Design the front wall of a squeegee bar on a floor-scrubbing robot. It backs the front rubber blade, which a clamp behind it squeezes.

Heights are from the floor:
- The bar's roof plate lies at 52 to 55 mm. Its front edge, where this wall is welded, has a radius of 967 mm, bulges rearwards and reaches 330 mm to each side of the middle.
- The blade is 3 mm thick and lies against the wall's rear face, from the floor up to 52 mm. Below 22 mm it must be free to bend and to let water in.
- Loose-ended pins at 37 mm carry the blade. The wall must keep it on them.
- The clamp presses forward with about 3 N per mm of length, between 22 and 28 mm.
- The wall may give 0.25 mm at most, or the blade slips.
- Dirty water, detergent; 600 a year.

A constant radius and a constant height make this a plain strip: laser-cut flat, rolled to 967 mm on its rear face, and welded along the roof's edge.

It runs from 22 to 55 mm, so it is flush with the roof above and ends where the blade must come free. It reaches 330 mm to each side, as the roof does.

The clamp sets the thickness. Its 3 N/mm acts about 27 mm below the roof and bends the strip with 81 N mm per mm. At 2 mm thick that is 121 MPa and 0.15 mm of give. At 1.5 mm it would be 216 MPa, about the yield of 304, and 0.36 mm.

The rear face has no holes, so it covers the pins' ends and the blade can't come off them. Stainless steel keeps it smooth against the rubber.

The part in build123d (millimetres):

```python
"""Bar front strip."""

import math
from build123d import *

Z = Vector(0, 0, 1)
BAR_FRONT = (-232, 965)
BAR_HALF = 335
BAR_TOP = 55
STRIP_T = 2
CARRIER_LOW = 22


def prism(face, low, high, plane=Plane.XY):
    return Solid.extrude(plane.offset(low) * face, plane.z_dir * (high - low))


def polar(r, degrees, centre=(0, 0)):
    return (centre[0] + r * math.cos(math.radians(degrees)), centre[1] + r * math.sin(math.radians(degrees)))


def section(legs, t, start=(0, 0), heading=0):
    """A sheet seen edge on. A leg is a length, or (degrees, inside radius); the metal lies to the left."""
    at, faces = Vector(*start), ([], [])
    for leg in legs:
        way, left = Vector(*polar(1, heading)), Vector(*polar(1, heading + 90))
        if isinstance(leg, tuple):
            turn, r = leg
            axis = Axis(at + left * (r + t if turn > 0 else -r), Z)
            for edges, p in zip(faces, (at, at + left * t)):
                edges.append(Edge.make_three_point_arc(p, *(axis.position + (p - axis.position).rotate(Axis.Z, turn * k) for k in (0.5, 1))))
            heading += turn
        else:
            for edges, p in zip(faces, (at, at + left * t)):
                edges.append(Edge.make_line(p, p + way * leg))
        at = faces[0][-1] @ 1
    return Face(Wire([*faces[0], *faces[1], Edge.make_line(faces[0][0] @ 0, faces[1][0] @ 0), Edge.make_line(at, faces[1][-1] @ 1)]))


def arc_centre(arc):
    return (0, arc[0] + arc[1])


def arc_angle(arc, x, inset=0):
    return math.degrees(math.asin(x / (arc[1] - inset)))


FRONT_STRIP = (BAR_FRONT, -STRIP_T, STRIP_T, BAR_HALF - 5, CARRIER_LOW)


def arc_sheet(arc, inset, t, right, left=None):
    start, end = (arc_angle(arc, x, inset) for x in (-right if left is None else left, right))
    return [(end - start, arc[1] - inset - t)], t, polar(arc[1] - inset, start - 90, arc_centre(arc)), start


def arc_strip(arc, inset, t, half, low, high):
    add(prism(section(*arc_sheet(arc, inset, t, half)), low, high))


with BuildPart() as strip:
    arc_strip(*FRONT_STRIP, BAR_TOP)

result = strip.part
```
